The electronics of a firefighting robot sit on one removable carrier above the battery. Design that carrier. Positions (x, y) are in mm from the hull's centreline and the wheelbase middle.

- Stands on four M5 posts at x 65 and −35, y −30 and 120.
- Controller board on pressed-in standoffs at (23 ±32, 37 ±50).
- Units with 2 mm feet, each held by M4 screws from above: servo driver, 0.48 kg, (−68 ±36, 45 ±59); fuse holder (92, 6 ±24); contactor (92, 78 ±28); radio (21 ±30, 114); plug (96 ±17, 124).
- A valve actuator lies 3 below, so nothing may hang down. Its cable outlet, 12 mm wide, stands behind the carrier at (−100, 150) and reaches 5 above the carrier's underside.
- Lifts out through an opening of 266 x 303 centred at y = 60.5; two 12 mm water tubes stand at (±108, −66), each with a fixed boss 44 mm wide on top, which begins 72 above the carrier's underside and may sit 3.3 aside.
- Loaded weight 1.3 kg, bumps of 10 g.

With only 3 mm below, there is no room for nuts, so the twelve unit screws need threads in the carrier itself. That sets the thickness: 4 mm gives an M4 thread 5.7 turns, and a 6 mm screw through a 2 mm foot ends flush.

A flat plate does the rest. It is laser-cut from 5052-H32 and tapped, with no bends. At 240 x 178 with 8 mm corners it holds every unit, passes the opening with 13 mm a side and stays 16 mm clear of the water tubes. The bosses on these tubes reach to y = −44, just where the plate's edge lies, so a straight lift can catch on them. So the carrier is first raised 20 mm off its posts, clear of the actuator's cable outlet and still below the bosses, and then drawn 10 mm toward +y before it rises past the bosses; the opening leaves 78 mm on that side.

The servo driver's centre lies 33 mm beyond the posts at x = −35. At 10 g that is 47 N × 33 mm = 1,550 N mm, and the 85 mm of plate beyond those posts adds 16 N × 42.5 mm = 680 N mm. On 178 × 4² / 6 = 475 mm³ the two make 4.7 MPa, so the plate needs no ribs or folded edges.

Four 5.5 mm holes take the post screws, and four of 4.2 mm the board's standoffs.

The part in CadQuery (millimetres):

```python
"""Tray."""

import cadquery as cq

SIDES = (1, -1)  # both signs, for offsets along x and y
CLEAR = {3: 3.4, 4: 4.5, 5: 5.5, 6: 6.6, 8: 9}
STRAP_Y = (-30, 120)
POST_X = (65, -35)
TRAY_SIZE = (240, 178)
TRAY_T = 4
TRAY_Y = sum(STRAP_Y) / 2
BOARD_XY = (23, 37)
BOARD_HOLES = [(i * 32, j * 50) for i in SIDES for j in SIDES]
DRIVER_XY, DRIVER_HOLES = (-68, 45), [(i * 36, j * 59) for i in SIDES for j in SIDES]
FUSE_XY, FUSE_HOLES = (92, 6), [(0, j * 24) for j in SIDES]
CONTACTOR_XY, CONTACTOR_HOLES = (92, 78), [(0, j * 28) for j in SIDES]
RADIO_XY, RADIO_HOLES = (21, 114), [(i * 30, 0) for i in SIDES]
PANEL_PLUG_XY = (96, 124)
PANEL_PLUG_HOLES = [(i * 17, 0) for i in SIDES]
TRAY_UNITS = (DRIVER_XY, DRIVER_HOLES), (FUSE_XY, FUSE_HOLES), (CONTACTOR_XY, CONTACTOR_HOLES), (RADIO_XY, RADIO_HOLES), (PANEL_PLUG_XY, PANEL_PLUG_HOLES)
TRAY_TAPS = [(x + u, y + v) for (x, y), holes in TRAY_UNITS for u, v in holes]


tray = (
    cq.Workplane("XY")
    .box(*TRAY_SIZE, TRAY_T, centered=(True, True, False))
    .edges("|Z")
    .fillet(8)
    .translate((0, TRAY_Y, 0))
)

holes = (
    cq.Workplane("XY")
    .pushPoints([(x, y) for x in POST_X for y in STRAP_Y])
    .circle(CLEAR[5] / 2)
    .pushPoints([(BOARD_XY[0] + u, BOARD_XY[1] + v) for u, v in BOARD_HOLES])
    .circle(4.2 / 2)
    .pushPoints(TRAY_TAPS)
    .circle(4 / 2)
    .extrude(TRAY_T)
)

result = tray.cut(holes)
```
